Design the front fairing of a boom socket on a UAV. Two thin metal cheeks stand 18 mm apart, and the fairing closes the gap between them. The second cheek is laid on after the fairing, and both are glued to its sides. Datum: y aft from the wing's leading edge, z up from its chord plane.
- The cheeks' edges stand 1.5 mm outside the wing's root section. That section reaches z = +16.4 / -15.2 at y = 30 and +30.6 / -25.7 at y = 105.
- An 18 mm tube ends at y = 105.7, z = 26.7 and rises 5° aft. Its open mouth must be covered.
- A wooden block between the cheeks has its top 2.5 mm below the cheeks' edge line, with a 2 mm pilot hole at y = 30, square to that line, for a 2.9 x 9.5 mm tapping screw with a 5.5 mm head.
- Airflow to 200 km/h, and knocks in handling.
- Keep behind y = -25.
- The same piece should fit both booms; 50 a year.

The tube's top stands at about z = 35.6, above the cheeks' edge, so the fairing has to follow the section and also bulge over the tube. Printing in PA12 gives both in one piece without a tool.

The main body is a rim 18 mm wide that fills the gap flush with the cheeks. It is hollow behind y = 10, with 1.2 mm walls, and solid ahead of that, where knocks land. A tapered tip runs forward to y = -14 and stays narrower than the gap. A half ball of 8.8 mm radius caps the tube, set 0.3 mm clear of its end.

At the screw a 7 mm pad, 2.7 mm thick, fills the space down to the block, so that the head clamps on solid plastic. Its hole is 3.4 mm. The shape is symmetric about its middle plane, so one piece serves left and right.

The part in CadQuery (millimetres):

```python
"""Socket nose. Closes the socket in front: a rim between the cheeks, a pointed tip, and a cap over the boom's mouth. The chord lies along X: the brief's y is X here, its z is Y, and Z runs across from the middle plane."""

import math
import cadquery as cq

PLAY = 0.2
BOOM_D = 18
BOOM_RISE = 5
BOOM_LENGTH, BOOM_END_Y, BOOM_END_Z = 715, 818, 89
SOCKET_NOSE_Y = -14
SOCKET_PROUD = 1.5
NOSE_SCREW_Y = 30
NOSE_PAD = 2.5
NOSE_R = 5
RAMP = 5
ARC_SLOPES = (90, 30, 15, 0)
WING_ARCS = {1: (94, 520), -1: (65, 370)}  # brow and crest radius at the root
SHELL = 1.2
CLEAR_M3 = 3.4


def sin(degrees):
    return math.sin(math.radians(degrees))


def cos(degrees):
    return math.cos(math.radians(degrees))


def panel(x0, x1, y0, y1):
    """A block as wide as the boom."""
    return cq.Workplane("XY", origin=(x0, y0, -BOOM_D / 2)).box(x1 - x0, y1 - y0, BOOM_D, centered=False)


def wing_arcs(side, out=0.0):
    """Nose, brow and crest of one side of the root section, standing off by out: centre, radius and three points of each."""
    x, y, arcs = 0, 0, []
    for r, a, b in zip((NOSE_R, *WING_ARCS[side]), ARC_SLOPES, ARC_SLOPES[1:]):
        cx, cy = x + r * sin(a), y - r * cos(a)
        points = [(cx - (r + out) * sin(s), side * (cy + (r + out) * cos(s))) for s in (a, (a + b) / 2, b)]
        arcs.append(((cx, side * cy), r + out, points))
        x, y = cx - r * sin(b), cy + r * cos(b)
        if len(arcs) == 1:
            x, y = x + RAMP * cos(b), y + RAMP * sin(b)
    return arcs


def height_at(arcs, x):
    """Height of the upper side at x, behind the ramp."""
    (cx, cy), radius = next((centre, r) for centre, r, points in arcs if points[-1][0] >= x)
    return cy + math.sqrt(radius ** 2 - (x - cx) ** 2)


def on_boom(from_end):
    return BOOM_END_Y - from_end * cos(BOOM_RISE), BOOM_END_Z - from_end * sin(BOOM_RISE)


BOOM_FRONT_Y = on_boom(BOOM_LENGTH)[0]


def root_section(out=0.0):
    """The front of the root section, as far aft as the crests."""
    nose, brow, crest = (points for _, _, points in wing_arcs(1, out))
    low_nose, low_brow, low_crest = (points for _, _, points in wing_arcs(-1, out))
    return (
        cq.Workplane("XY")
        .moveTo(*nose[0])
        .threePointArc(nose[1], nose[2])
        .lineTo(*brow[0])
        .threePointArc(brow[1], brow[2])
        .threePointArc(crest[1], crest[2])
        .lineTo(*low_crest[2])
        .threePointArc(low_crest[1], low_crest[0])
        .threePointArc(low_brow[1], low_brow[0])
        .lineTo(*low_nose[2])
        .threePointArc(low_nose[1], low_nose[0])
        .close()
    )


def nose_screw_place():
    """On top of the socket's nose, whose chord lies along X."""
    arcs = wing_arcs(1, SOCKET_PROUD)
    ahead, spot, behind = (cq.Vector(x, height_at(arcs, x), 0) for x in (NOSE_SCREW_Y - 1, NOSE_SCREW_Y, NOSE_SCREW_Y + 1))
    along = behind - ahead
    return cq.Plane(origin=spot, xDir=along, normal=cq.Vector(0, 0, 1).cross(along))


hollow = (
    root_section(SOCKET_PROUD - SHELL)
    .extrude(BOOM_D / 2, both=True)
    .intersect(panel(10, BOOM_FRONT_Y - 0.5 - SHELL, -40, 40))
)
rim = (
    root_section(SOCKET_PROUD)
    .extrude(BOOM_D / 2, both=True)
    .intersect(panel(-5, BOOM_FRONT_Y - 0.5, -40, 40))
    .cut(hollow)
)

cap = cq.Workplane(
    cq.Plane(origin=(*on_boom(BOOM_LENGTH + 0.3), 0), xDir=(0, 0, -1), normal=(cos(BOOM_RISE), sin(BOOM_RISE), 0))
).sphere(BOOM_D / 2 - 0.2, angle1=-90, angle2=0)

tip_sections = [
    cq.Workplane("YZ", origin=(x, 0, 0)).ellipse(high, wide).val()
    for x, high, wide in ((SOCKET_NOSE_Y, 2.5, 2.5), (SOCKET_NOSE_Y + 3, 5, 5), (0, 8.5, 7.5), (9, 10, 8.5))
]
tip = cq.Workplane(obj=cq.Solid.makeLoft(tip_sections))

screw_top = cq.Workplane(nose_screw_place()).workplane(offset=PLAY)
pad = screw_top.circle(3.5).extrude(-(NOSE_PAD + PLAY))
screw_hole = screw_top.circle(CLEAR_M3 / 2).extrude(-(NOSE_PAD + PLAY))

result = tip.union(rim).union(cap).union(pad).cut(screw_hole)
```
